We need the outer conductor for the plug end of an N-type arrester. Measure from its front face, the connector's reference plane.

The standard wants a sleeve 7.95 to 8.00 mm outside and 7.0 mm inside. The mating jack's rim, 13.5 mm across, stops at 9.1 mm and must squeeze a gasket 14 mm across and 1.5 mm thick by a fifth. A coupling nut, bore 15.7 mm, ends at 14.9 mm. It pulls with 445 N through an open ring 0.8 mm thick, centred at 12.15 mm, 14.8 mm inside, which closes to 13.9 mm while the nut goes on.

A 7.68 mm PTFE bead seats with its front at 15.9 mm. The barrel's face is at 22.9 mm, with a 16 mm recess 1 mm deep, then M14 × 0.75 to 27.8 mm, and a seat at 28.9 mm, 8.35 mm inside. A 10.5 × 1 O-ring seals there. Tightening torque is 8 N·m. Outdoor use; 50,000 a year.

Sleeve and line bore must be concentric, so I turn the piece from brass bar, with only the spanner flats milled, and nickel plate it.

The sleeve is 7.97 mm outside and 10.3 mm long. That puts the shoulder 1.2 mm behind the jack's rim, so the 1.5 mm gasket loses a fifth. The neck is 15.5 mm across, an easy turning fit in the nut. Its ring groove is 0.9 mm wide and goes down to 13.6 mm, so the ring can sink in while the nut passes.

Flats 13 mm apart fill most of the space between nut and barrel. Behind them come a thread relief and 3 mm of full M14 × 0.75, four turns.

The end is a 10.5 mm spigot, 0.8 mm long, which sets the O-ring's squeeze and takes the clamp load: 8 N·m gives about 2.9 kN, or 90 MPa on the seat. The bore steps from 7.0 to 7.6 mm at 15.9 mm to stop the bead.

The part in build123d (millimetres):

```python
"""Plug body."""

from build123d import *

EDGE, SMALL_EDGE = 0.3, 0.15  # chamfers
LINE_D = 7
SLEEVE_D, SLEEVE_L, SLEEVE_BACK = 7.97, 10.3, 1.1
NUT_REAR_D = 19
GROOVE_AT, GROOVE_W, GROOVE_D = 12.8, 0.9, 13.6  # the nut's open ring closes into this groove while the nut goes on; GROOVE_AT and BARREL_AT run from the nut's face, SLEEVE_BACK ahead of z = 0
BARREL_AT = 24
NECK_D, NECK_AF, NECK_FLAT_L = 15.5, 13, 7.5
JOINT_THREAD = 14
JOINT_L = 6
JOINT_ROOT = 13
JOINT_RELIEF = 1.1
COLLAR_L = 0.6
JOINT_SEAL_D = 10.5  # spigot that bears on the barrel, with an O-ring round it
SEAL_DEPTH = 0.8
BORE_D = 7.6
ROD_L = 28
BEAD_L = 4
PORT_AT = 11
NECK_TO = BARREL_AT - SLEEVE_BACK
PLUG_L = NECK_TO + JOINT_L
PORT_Y = BARREL_AT + PORT_AT
FRONT_STEP_Y = PORT_Y - ROD_L / 2 - BEAD_L
UP = (Align.CENTER, Align.CENTER, Align.MIN)
PLUG_OUTSIDE = [
    (SLEEVE_D - 2 * SMALL_EDGE, 0), (SLEEVE_D, SMALL_EDGE), (SLEEVE_D, SLEEVE_L), (NECK_D - 4 * EDGE, SLEEVE_L),
    (NECK_D, SLEEVE_L + 2 * EDGE), (NECK_D, NECK_TO + COLLAR_L), (JOINT_THREAD, NECK_TO + COLLAR_L),
    (JOINT_THREAD, PLUG_L - SEAL_DEPTH - (JOINT_THREAD - JOINT_ROOT) / 2), (JOINT_ROOT, PLUG_L - SEAL_DEPTH),
    (JOINT_SEAL_D, PLUG_L - SEAL_DEPTH), (JOINT_SEAL_D, PLUG_L)]
PLUG_INSIDE = [
    (LINE_D, 0), (LINE_D, FRONT_STEP_Y - SLEEVE_BACK), (BORE_D, FRONT_STEP_Y - SLEEVE_BACK),
    (BORE_D, PLUG_L - EDGE), (BORE_D + EDGE, PLUG_L)]


def turned(outside, inside=()):
    """An outline revolved about z; solid if it has no inside."""
    inside = list(inside) or [(0, outside[0][1]), (0, outside[-1][1])]
    with BuildPart() as piece:
        with BuildSketch(Plane.XZ):
            Polygon(*[(d / 2, z) for d, z in outside + inside[::-1]], align=None)
        revolve(axis=Axis.Z)
    return piece.part


def band(d1, d2, z, width):
    """The ring that a grooving tool takes out."""
    return turned([(d2, z), (d2, z + width)], [(d1, z), (d1, z + width)])


with BuildPart() as plug:
    add(turned(PLUG_OUTSIDE, PLUG_INSIDE))
    add(band(GROOVE_D, NUT_REAR_D, GROOVE_AT - SLEEVE_BACK, GROOVE_W), mode=Mode.SUBTRACT)
    add(band(JOINT_ROOT, NECK_D, NECK_TO + COLLAR_L, JOINT_RELIEF), mode=Mode.SUBTRACT)
    # flats for a 13 mm spanner
    with Locations((0, 0, NECK_TO - NECK_FLAT_L)), GridLocations(0, NECK_AF + NECK_D, 1, 2):
        Box(NECK_D, NECK_D, NECK_FLAT_L, align=UP, mode=Mode.SUBTRACT)

result = plug.part
```
